Close the top of a small electrical cabinet that stands in dusty shops on a cable winder. The rest of its shell is 1.2 mm steel sheet, bent with a 1.2 mm inner radius. From the middle of the back's outer face, the cabinet's top is 190 mm up and its front 211 mm forward. The side walls are 277.6 mm apart inside. At the front they turn inward to 125 mm from the middle, then forward as lips that end at 221 mm. Higher than 176.2 mm up, these returns and lips are cut back to 127.4 mm from the middle, to let the roof's front in.

The door's foam seal presses on those lips. Across the top it needs an equally thin edge, also ending at 221 mm, centred 175.6 mm up and running from lip to lip.

A light door switch hangs from two M4 studs under the roof, 79 and 111 mm right of the middle and 190 mm forward. No opening is wanted. 200 cabinets a year.

The roof has to shut out dust and carry the door's sealing edge across the top. I cut it by laser from 1.2 mm DC01, the same gauge as the walls, so that the welded seams join equal sheets. At 200 a year folding needs no tool of its own.

The panel is 277.6 mm wide and fits between the side walls. Its rear corners are cut off by 1.2 mm to clear the bends there.

At the front it narrows to 254.8 mm to pass between the walls' returns. There it folds 15 mm down and then 10 mm forward. The last fold is the lip for the seal. The lip stops 0.2 mm short of its neighbour at each end, so that the pieces go together before welding. The notches there end at 176.4 mm, 0.2 mm above the walls' lips, and the seam's weld closes that gap. Notches up to the top of the bend, at 177.4 mm, would leave a hole 2.6 mm wide and 1.2 mm high above each end of the lip, outside the seal. Beside the front, the panel also stops 1.2 mm short of the walls' returns, which leaves a slot 11.4 mm long in the top at each corner. Dust would get in, so both slots must be filled with weld when the seams are closed. The model shows the roof alone, without this weld, and still has both slots open.

The panel has no holes. The switch's studs are welded to its underside.

The part in CadQuery (millimetres):

```python
"""Cabinet roof."""

import cadquery as cq

CABINET_W, CABINET_H, CABINET_D = 280, 380, 211
SHEET, BEND_R = 1.2, 1.2
FOLD = SHEET + BEND_R
RETURN, LIP, SEAM_GAP = 15, 10, 0.2
OPENING_W, OPENING_H = CABINET_W - 2 * RETURN, CABINET_H - 2 * RETURN
SIDES = (-1, 1)

inside = CABINET_W - 2 * SHEET
level, lip = CABINET_H / 2, OPENING_H / 2

panel = (
    cq.Workplane("XY", origin=(0, FOLD - CABINET_D, level - SHEET))
    .box(inside, CABINET_D - SHEET - FOLD, SHEET, centered=(True, False, False))
    .edges("|Z and >Y")
    .chamfer(BEND_R)
)

# The section of the folded sheet: return, front and lip
front = (
    cq.Workplane("YZ")
    .moveTo(RETURN - CABINET_D, level)
    .lineTo(FOLD - CABINET_D, level)
    .tangentArcPoint((-CABINET_D, level - FOLD), relative=False)
    .lineTo(-CABINET_D, lip + FOLD)
    .tangentArcPoint((-CABINET_D - BEND_R, lip + SHEET), relative=False)
    .lineTo(-CABINET_D - LIP, lip + SHEET)
    .lineTo(-CABINET_D - LIP, lip)
    .lineTo(-CABINET_D - BEND_R, lip)
    .tangentArcPoint((SHEET - CABINET_D, lip + FOLD), relative=False)
    .lineTo(SHEET - CABINET_D, level - FOLD)
    .tangentArcPoint((FOLD - CABINET_D, level - SHEET), relative=False)
    .lineTo(RETURN - CABINET_D, level - SHEET)
    .close()
    .extrude(OPENING_W / 2 + FOLD, both=True)
)

notches = (
    cq.Workplane("XY", origin=(0, -CABINET_D, lip))
    .pushPoints([(s * (OPENING_W / 2 + FOLD), 0) for s in SIDES])
    .box(2 * (FOLD + SEAM_GAP), 4 * LIP, 2 * (SHEET + SEAM_GAP))  # just clear of the walls' lips, which end level with this lip's top
)

result = panel.union(front).cut(notches)
```
